A tabletop ball launcher weighs 3.2 kg, plus up to 0.35 kg of balls, and stands on four corner feet. This foot serves its two front corners.

- It sits on the bottom edge of a 3.2 mm wall. At the corner that edge is a 90° arc with an outside radius of 56.9 mm.
- The wall leans inward by 0.6° as it rises.
- The edge must stand 4 mm above the table.
- Each foot bears 9 N, or 18 N if the launcher rocks on two.
- It must not slide on a lacquered table or mark it, and must stay on when the launcher is lifted.
- Indoor use.
- 20,000 a year.

Grip on lacquer and a soft contact ask for rubber, pressed in a mould from a weighed charge. The section is a channel that opens upward, so it leaves the mould easily and pushes on to the wall from below.

The slot is 3.2 mm wide, like the wall, and follows its 56.9 mm radius. Under it lies the 4 mm sole that sets the height. A 2 mm leg inside and a 1.5 mm lip outside rise 4 mm beside the wall and give glue two faces to hold.

The foot covers 36° of the corner, about 35 mm. With its edges rounded by 1 mm, the sole has a flat 4.7 mm wide, or some 160 mm². At 18 N that is 0.11 MPa, which rubber bears without a lasting dent.

The model, in build123d:

```python
"""Front foot."""

import math
from build123d import *

TUB_WALL = 3.2
TUB_DRAFT = 0.6  # the skirt flares toward the table
TUB_FRONT_R = 55
RIM_Z = 186
SKIRT_Z = 4
FOOT_HIGH = 8
FOOT_LIP = 1.5
FRONT_FOOT_ARC = 36
CUT = Mode.SUBTRACT


def tan(angle):
    return math.tan(math.radians(angle))


def outline(*points):
    """A closed face of lines; a point in a list of its own is the middle of an arc."""
    edges, here, via = [], points[0], None
    for point in (*points[1:], points[0]):
        if isinstance(point, list):
            via = point[0]
            continue
        edges.append(Edge.make_three_point_arc(here, via, point) if via else Edge.make_line(here, point))
        here, via = point, None
    face = Face(Wire(edges))
    return face if face.normal_at().Z > 0 else -face


def patch(u0, u1, v0, v1, radius=0):
    face = outline((u0, v0), (u1, v0), (u1, v1), (u0, v1))
    return face.fillet_2d(radius, face.vertices()) if radius else face


def turned(*points, axis=Axis.Z, arc=360):
    """A body of revolution from (radius, height) points, about z or about y."""
    face = outline(*points)
    return Solid.revolve(Plane.XZ * face if axis == Axis.Z else face, arc, axis)


SKIRT_FLARE = (RIM_Z - SKIRT_Z) * tan(TUB_DRAFT)
corner_r = TUB_FRONT_R
arc = FRONT_FOOT_ARC

outer = corner_r + SKIRT_FLARE
inner = outer - TUB_WALL
with BuildPart() as shoe:
    section = patch(inner - 2, outer + FOOT_LIP, 0, FOOT_HIGH, 1)
    revolve(Plane.XZ * section, Axis.Z, arc)
    lean = (FOOT_HIGH - SKIRT_Z) * tan(TUB_DRAFT)
    add(turned((inner, SKIRT_Z), (outer, SKIRT_Z), (outer, FOOT_HIGH), (inner - lean, FOOT_HIGH)), mode=CUT)

result = shoe.part
```
